- Folding handle for carrying a 10.2 kg floor jack in one hand.
- It turns at both ends of the lift arm's shaft. Datum: the shaft's axis and the jack's middle plane.
- Frame: outer faces 41.5 mm from the middle, top edge about 20 mm above the axis, falling 14° to the rear. A sheet cover on that slope stands up to 2.5 mm over the edge and reaches 42.4 mm from the middle. An upper flange, which starts 24 mm ahead of the axis and 18 mm above it and slopes down to the front, stands out to 55.5 mm from the middle. Raised borders, 3 mm high, start 18 mm from the axis.
- On each shaft end: a spring washer 21.1 mm across and 2.5 mm thick, then an M12 nut, 20.8 mm over its corners, reaching 54.8 mm from the middle. A 25 mm socket spanner must reach the nut with the handle in place.
- Swing: from 36° ahead of upright to 73° behind it. The lift arm moves between the frame's plates, under the bar: raised more than 27° above level it shortens the forward swing, and near its top it pushes an upright handle back.
- Gripped by bare or gloved hands, in damp and cold.
- 100,000 a year.

A hand needs width and height. The bar's underside is 51 mm above the axis, about 30 mm over the frame, and the legs leave roughly 90 mm between them. Four shallow hollows, 18 mm apart, place the fingers.

The handle is one polypropylene moulding, which doesn't rust or feel cold. A solid 13 mm bar would sink and cool slowly, so it is cored from below by a slot about 6 mm wide, leaving walls of about 3 mm. Faces have about 1° of draft, and side cores form the eyes.

Each eye is bored 21.5 mm for its first 7.5 mm and turns round the washer and nut, so it needs no pivot of its own. Beyond that the bore opens to 26 mm for the spanner. The eyes are 31 mm across, narrowing towards the plate. Next to the eyes the legs' inner faces are 47 mm from the middle and swing clear of the raised borders, which reach 44.5 mm. Stepped collars join the eyes to the legs.

The part in CadQuery (millimetres):

```python
"""Carry handle."""

from math import cos, radians, tan
import cadquery as cq

INNER = 38
PLATE_T = 3.5
OUTER = INNER + PLATE_T
EYE_D, EYE_BORE, EYE_Y, EYE_W = 31, 21.5, OUTER + 4, 8.5
EYE_RECESS = 26  # room for a socket spanner round the nut
HANDLE_TOP, HANDLE_BAR, FINGER = 64, 13, 18
COLLARS = [(23, 15, 7.5), (21, 24, 6.8)]  # steps over each eye: width, top, outer face from EYE_Y
DRAFT = 1


def outline(corners, x):
    """A wire at x through clockwise corners (y, z, radius), drafted inward from x = 0."""
    inset = abs(x) * tan(radians(DRAFT))
    path = cq.Workplane("YZ", origin=(x, 0, 0))
    for i, (y, z, r) in enumerate(corners):
        corner = cq.Vector(y, z)
        d1 = (corner - cq.Vector(*corners[i - 1][:2])).normalized()
        d2 = (cq.Vector(*corners[(i + 1) % len(corners)][:2]) - corner).normalized()
        n1, n2 = cq.Vector(d1.y, -d1.x), cq.Vector(d2.y, -d2.x)  # into the material
        middle = (n1 + n2).normalized()
        half = d1.getAngle(d2) / 2
        if r:
            side = 1 if d1.cross(d2).z < 0 else -1  # outer or inner corner
            start = corner - d1 * (r * tan(half)) + n1 * inset
            mid = corner + middle * (side * r * (1 / cos(half) - 1) + inset)
            end = corner + d2 * (r * tan(half)) + n2 * inset
        else:
            start = corner + middle * (inset / cos(half))
        path = path.lineTo(start.x, start.y) if i else path.moveTo(start.x, start.y)
        if r:
            path = path.threePointArc((mid.x, mid.y), (end.x, end.y))
    return path.close().val()


def drafted(corners, half_width):
    """A solid through corners (y, z, radius), narrowing to both sides of x = 0."""
    wires = [outline(corners, x) for x in (-half_width, 0, half_width)]
    return cq.Workplane(obj=cq.Solid.makeLoft(wires, True))


def handle_body():
    """The carry handle before its eyes and bar are cored; drafted from x = 0."""
    inner, outer, under = EYE_Y + 1.5, EYE_Y + 6, HANDLE_TOP - HANDLE_BAR
    leg = [(outer - 5, HANDLE_TOP, 13), (outer, 18, 0), (inner, 18, 0), (inner - 4, under + 2.5, 7)]
    fingers = [(k * FINGER / 2, under + 3 * (k % 2), 6 + 8 * (k % 2)) for k in range(3, -4, -1)]
    flanks = (
        cq.Workplane("XZ", origin=(0, 60, 0))
        .polyline([(-8.5, 17), (8.5, 17), (5.5, HANDLE_TOP + 1), (-5.5, HANDLE_TOP + 1)])
        .close()
        .extrude(120)
    )
    body = (
        drafted(leg + fingers + [(-y, z, r) for y, z, r in leg[::-1]], 12)
        .intersect(flanks)
        .edges()
        .filter(lambda e: abs(e.Center().x) > 5 and e.Center().z > 19)
        .fillet(1.5)
    )

    profile = (
        cq.Sketch()
        .polygon([
            (0, OUTER + 0.2),
            (EYE_D / 2 - 2, OUTER + 0.6),
            (EYE_D / 2, EYE_Y),
            (EYE_D / 2, EYE_Y + EYE_W),
            (0, EYE_Y + EYE_W + 0.6),
            (0, OUTER + 0.2),
        ])
        .vertices(">XY")
        .fillet(0.8)
    )
    eye = cq.Workplane("XY").placeSketch(profile).revolve(360, (0, 0, 0), (0, 1, 0))
    for width, top, t in COLLARS:
        collar = [(EYE_Y + 1, 5, 0.6), (EYE_Y + 1, top, 0.6), (EYE_Y + t, top, 0.6), (EYE_Y + t, 5, 0.6)]
        eye = eye.union(drafted(collar, width / 2))
    return body.union(eye).union(eye.mirror("XZ"))


def eye_bore():
    """The bore of the eye on the +y side."""
    return (
        cq.Workplane("XY", origin=(0, OUTER, 0))
        .polyline([
            (0, 0),
            (EYE_BORE / 2, 0),
            (EYE_BORE / 2 + 0.1, 8),
            (EYE_RECESS / 2, 8),
            (EYE_RECESS / 2 + 0.1, 14),
            (0, 14),
        ])
        .close()
        .revolve(360, (0, 0, 0), (0, 1, 0))
    )


def bar_hollow():
    """The hollow under the bar."""
    low, high = HANDLE_TOP - HANDLE_BAR - 3, HANDLE_TOP - 3
    section = (
        cq.Workplane("XZ", origin=(0, 50, 0))
        .polyline([(-3.3, low), (3.3, low), (2.8, high + 1), (-2.8, high + 1)])
        .close()
        .extrude(100)
    )
    return (
        cq.Workplane("YZ", origin=(-4, 0, 0))
        .polyline([(-OUTER, low), (OUTER, low), (OUTER - 0.5, high), (0.5 - OUTER, high)])
        .close()
        .extrude(8)
        .edges("|X and >Z")
        .fillet(4)
        .intersect(section)
    )


bore = eye_bore()
result = handle_body().cut(bore).cut(bore.mirror("XZ")).cut(bar_hollow())
```
